A mobile robot reads code labels on the floor through a hole in its floor plate. The camera that does so must hang over the hole's centre, looking down. All sizes count from that centre and the plate's top face.

- Floor plate: 68 mm hole; M4 threads 50 mm to the left and right.
- Camera: 140 g, top face at height 67, with M4 threads 18 mm to the left and right. The body is 50 mm wide, 44 mm fore and aft and 24 mm high; a ring light 62 mm across hangs under it. Its plug enters from ahead.
- The camera should sit on the robot's turning centre, so allow some adjustment.
- Free room: 90 mm to each side, 35 mm ahead and behind, 85 mm up.
- A cable will be tied down on top.
- Quantity: 800 a year.

The camera is light and hangs from its top, so a bridge over the hole is enough. I bend it as a hat from 2 mm 5052 sheet, laser-cut, with four bends. This alloy bends well and needs no coating indoors.

The legs stand 76 mm apart inside. That passes the 62 mm ring light with 7 mm to spare on each side, and puts the feet outside the 68 mm hole. Open ends ahead and behind leave the plug free. The hat is 40 mm deep; its flat top takes the cable's tie as well as the camera's two screws.

The top's underside lies at height 67, which sets the camera's height directly. Its holes are 4.5 mm. Those in the feet are 5.2 mm, so the M4 screws allow 0.6 mm of shift each way to bring the lens onto the turning centre. The feet end 57 mm from the middle, well inside the free width.

The model, in CadQuery:

```python
"""Camera bracket."""

import cadquery as cq


def pair(x, y):
    return [(x, y), (-x, y)]


FLOOR_Z, FLOOR_T = 20, 5
FLOOR_TOP = FLOOR_Z + FLOOR_T
BRACKET_T = 2
CAMERA_TOP = 92
CAMERA_SCREWS = pair(18, 0)
CAMERA_FEET = pair(50, 0)


def mirrored(half):
    """Points from the left end to the right one, given those right of the middle from the inside out."""
    return [(-x, y) for x, y in half[::-1]] + list(half)


def bends(points):
    """Picks the edges along Y that pass through the given (x, z) points."""
    return lambda e: any(
        abs(e.Center().x - x) < 0.01 and abs(e.Center().z - z) < 0.01 for x, z in points
    )


top = CAMERA_TOP - FLOOR_TOP + BRACKET_T
inner, outer = 39 - BRACKET_T / 2, 39 + BRACKET_T / 2  # faces of the legs

under = mirrored([(inner, top - BRACKET_T), (inner, 0), (57, 0)])
over = mirrored([(outer, top), (outer, BRACKET_T), (57, BRACKET_T)])

# the inside radius of the bends is one thickness
result = (
    cq.Workplane("XZ")
    .polyline(under + over[::-1])
    .close()
    .extrude(20, both=True)
    .edges("|Y")
    .filter(bends(pair(inner, 0) + pair(outer, top)))
    .fillet(2 * BRACKET_T)
    .edges("|Y")
    .filter(bends(pair(outer, BRACKET_T) + pair(inner, top - BRACKET_T)))
    .fillet(BRACKET_T)
    .copyWorkplane(cq.Workplane("XY", origin=(0, 0, top)))
    .pushPoints(CAMERA_SCREWS)
    .hole(4.5, BRACKET_T)
    .copyWorkplane(cq.Workplane("XY", origin=(0, 0, BRACKET_T)))
    .pushPoints(CAMERA_FEET)
    .hole(5.2, BRACKET_T)
)
```
